A drone's camera hangs from its body on four soft mounts. Heights are in mm from the underside of the plate that carries the camera.

The plate is 2.5 thick. Above it, a fixed bracket fills 17 to 20. Both have a 10 mm hole on the mount's axis. Camera and plate weigh about 0.96 kg, so each mount carries 2.4 N in tension.

The rotors shake the bracket at 48 Hz in hover. The camera's natural frequency on the mounts should be below 20 Hz, and much the same from −20 to 50 °C.

The mounts go into the bracket on the bench. Later the plate is brought up from below, where the fitter can reach only its underside. A 1 mm safety rope runs through the middle of some mounts. 80,000 a year.

Silicone keeps its softness from −20 to 50 °C. A solid plug would be too stiff, so the middle is a thin hollow ball, 17.4 mm across with a 1.1 mm wall, in 40 Shore A.

The aim is 13 Hz, which asks for 0.96 × (2π × 13)² / 4 = 1,600 N/m a mount. At 48 Hz, 8% of the shake then passes. Wall and hardness are an estimate, to be settled by test.

Above and below the ball a 10 mm neck fills the hole, and a lip 13 mm across buttons behind the metal. No screws are needed. Below the lower lip a narrower tail reaches 15 mm under the plate. The fitter pulls it through the plate from underneath until the lip snaps out. When the lip's cone meets the top of the plate, 9.9 mm of tail shows below to grip; a 7 mm tail would show only 1.9 mm. Once the lip is out, the tail is cut back to 7.

A 6.4 mm bore runs right through. It passes the rope, and it lets the mould's core out: the moulding stretches over the core's 15.2 mm middle when it is blown off with air.

CAD program (build123d, mm):

```python
"""Damper. A thin hollow ball of 40 Shore A. It is buttoned into the bracket on the bench, and later pulled through the damper plate by its tail."""

from build123d import *

KEEL = 214
GIMBAL = Pos(0, 116, 92)
BRACKET_THICK = 3
DAMPERS = [(u, v) for u in (50, -50) for v in (36, -36)]
DAMPER_NECK = 10
DAMPER_D, DAMPER_WALL, DAMPER_BORE, DAMPER_TAIL = 17.4, 1.1, 6.4, 15  # the tail as moulded; it is cut back to 7 once the lower lip is through the plate
PLATE_LEVEL = 102
PLATE_THICK = 2.5


def point(place, x=0, y=0, z=0):
    return (Location(place) * Pos(x, y, z)).position


DAMPER_PLACES = [point(GIMBAL, u, v, PLATE_LEVEL) for u, v in DAMPERS]
DAMPER_HEIGHT = KEEL - DAMPER_PLACES[0].Z

neck, inside, low, high = DAMPER_NECK / 2, DAMPER_BORE / 2, PLATE_THICK, DAMPER_HEIGHT - BRACKET_THICK
middle, lip = (low + high) / 2, neck + 1.5
with BuildPart() as damper:
    with BuildSketch(Plane.XZ):
        with BuildLine():
            Polyline((neck, low + DAMPER_WALL), (inside, low + DAMPER_WALL), (inside, -DAMPER_TAIL), (neck - 0.8, -DAMPER_TAIL), (neck - 0.5, -3), (lip, -1.4), (lip, 0), (neck, 0), (neck, low), (neck + 0.8, low))
            ThreePointArc((neck + 0.8, low), (DAMPER_D / 2, middle), (neck + 0.8, high))
            Polyline((neck + 0.8, high), (neck, high), (neck, DAMPER_HEIGHT), (lip, DAMPER_HEIGHT), (lip, DAMPER_HEIGHT + 1.2), (neck, DAMPER_HEIGHT + 2), (inside, DAMPER_HEIGHT + 2),
                     (inside, high - DAMPER_WALL), (neck, high - DAMPER_WALL))
            ThreePointArc((neck, high - DAMPER_WALL), (DAMPER_D / 2 - DAMPER_WALL, middle), (neck, low + DAMPER_WALL))
        make_face()
    revolve(axis=Axis.Z)

result = damper.part
```
